If control fails, a pin on the robot's turning column must be caught just past ±170° and its blow passed to one of two rubber-like bars. Design the sliding piece between pin and bars.

Datum: waist axis and floor of a curved track, radii 100.3 to 128.5 mm. The pin is 20 mm thick on 112 mm radius, reaching down to 44.5 mm above the floor. The column's underside is at 55.5 mm.

The bars are 80 mm long, 20 wide and 40 high. Each lies square across a ray 37° to either side of the rear, its near end 40 mm before that ray. Their near ends are glued to the piece. One bar shortens while the piece slides up to 16°.

A fixed 10 mm pin points inward at the rear, 17.5 mm above the floor, its tip at 121 mm radius. It may be used to keep the piece down. Allow for 20 kN. Grease and dust are present. 1,000 a year.

The piece is a curved shoe with one tooth. The shoe spans radii 100.8 to 128, leaving 0.5 mm of play at each wall, and its ends are square to the bars so they are pressed evenly at first. After 16° of slide the end leans by as much, and squeezes the bar's outer edge 20 × sin 16° = 5.5 mm more than its inner one. It is 37.5 mm high, 7 mm under the passing pin.

The tooth is 17 mm wide. The pin then touches at asin((10 + 8.5) / 112) = 9.5° from the rear, half a degree past 170°. It rises to 54 mm, overlaps the pin by 9.5 mm and clears the column by 1.5.

Roots of 6.5 mm radius keep the stress down: 20,000 × 8.25 / (27 × 18.5² / 6) is about 107 MPa, which C45 bears.

A groove 11 mm high takes the hold-down pin, since a push on the tooth tips the shoe. Its flat floor lies at 114 mm, so the pin's tip stays clear through 16° of slide.

Curved walls, tooth and groove suit investment casting; only the foot is faced. Blackening and grease protect it. Its ends are degreased before the bars are glued on, and the grease comes last.

The model, in FreeCAD:

```python
"""Waist stop dog. The origin is on the waist axis, 92.5 mm below the track's floor, and the rear is at -X."""

import math
import FreeCAD as App
import Part
from FreeCAD import Vector

O = (0, 0)


def grid(wide, high, centre=O):
    return [(centre[0] + i * wide / 2, centre[1] + j * high / 2) for i, j in ((-1, -1), (1, -1), (1, 1), (-1, 1))]


def oblong(u0, u1, v0, v1, r=0):
    return [(u0, v0, r), (u1, v0, r), (u1, v1, r), (u0, v1, r)]


def panel(wide, high, centre=O, r=0):
    return [(*p, r) for p in grid(wide, high, centre)]


def on_ray(centre, angle, along, across):
    """A point along and across the ray from that centre which leans forward by that angle."""
    s, c = math.sin(math.radians(angle)), math.cos(math.radians(angle))
    return centre[0] + along * s + across * c, centre[1] + along * c - across * s


S_SEAT = 148
TRACK = (100.3, 128.5)
TRACK_FLOOR = 92.5
BUFFER = (20, 80, 40)
BUFFER_ANGLE = 37
DOG_TOP, DOG_TOOTH, TOOTH_TOP, TOOTH_ROOT, DOG_PLAY = 130, 17, S_SEAT - 1.5, 6.5, 0.5
DOG_PIN_AT, DOG_PIN, DOG_GROOVE_FLOOR = (0, 110), (10, 22), -114  # a pin in a groove holds the dog down


def track_outline(inner, outer, reach, r):
    """A stretch of the track, its ends square to the buffers and so far beyond their middles."""
    corners = []
    for radius, hand in ((outer, 1), (inner, -1)):
        along = math.sqrt(radius ** 2 + (2 * r) ** 2 - reach ** 2)
        half = BUFFER_ANGLE + math.degrees(math.atan2(reach, along) - math.atan2(2 * r, radius))
        first, last = ((*on_ray(O, 270 + s * BUFFER_ANGLE, along, s * reach), r) for s in (hand, -hand))
        corners += [first, (-radius / math.cos(math.radians(half)), 0, radius), last]
    return corners


DOG = track_outline(TRACK[0] + DOG_PLAY, TRACK[1] - DOG_PLAY, -BUFFER[1] / 2, 1)


def point(axis, centre, level):
    u, v = centre[:2]
    return Vector(level, u, v) if axis == "X" else Vector(u, v, level)


def bends(axis, corners, level):
    """For each corner (u, v, radius): where its arc starts, its middle, and where it ends."""
    points, arcs = [point(axis, c, level) for c in corners], []
    for k, p in enumerate(points):
        a = (p - points[k - 1]).normalize()
        b = (points[(k + 1) % len(points)] - p).normalize()
        r = corners[k][2]
        angle = a.getAngle(b)
        reach = r * math.tan(angle / 2)
        middle = p + (b - a).normalize() * (r * (1 / math.cos(angle / 2) - 1))
        arcs.append((p - a * reach, middle, p + b * reach))
    return arcs


def contour(axis, corners, level):
    arcs, edges = bends(axis, corners, level), []
    for (start, middle, end), following in zip(arcs, arcs[1:] + arcs[:1]):
        edges.append(Part.Arc(start, middle, end).toShape())
        edges.append(Part.LineSegment(end, following[0]).toShape())
    return Part.Wire(edges)


def pad(axis, corners, start, end):
    """Extrudes an outline from one level to another."""
    return Part.Face(contour(axis, corners, start)).extrude(point(axis, O, end - start))


piece = pad("Z", DOG, TRACK_FLOOR, TOOTH_TOP)

for s in (-1, 1):
    shoulder = pad("X", oblong(s * DOG_TOOTH / 2, s * 52, DOG_TOP, TOOTH_TOP + 10, TOOTH_ROOT), -94, -TRACK[1])
    piece = piece.cut(shoulder)

groove = pad("X", panel(104, DOG_PIN[0] + 2 * DOG_PLAY, DOG_PIN_AT, 4.2), DOG_GROOVE_FLOOR, -TRACK[1])
piece = piece.cut(groove)

result = piece.removeSplitter()
Part.show(result)
```
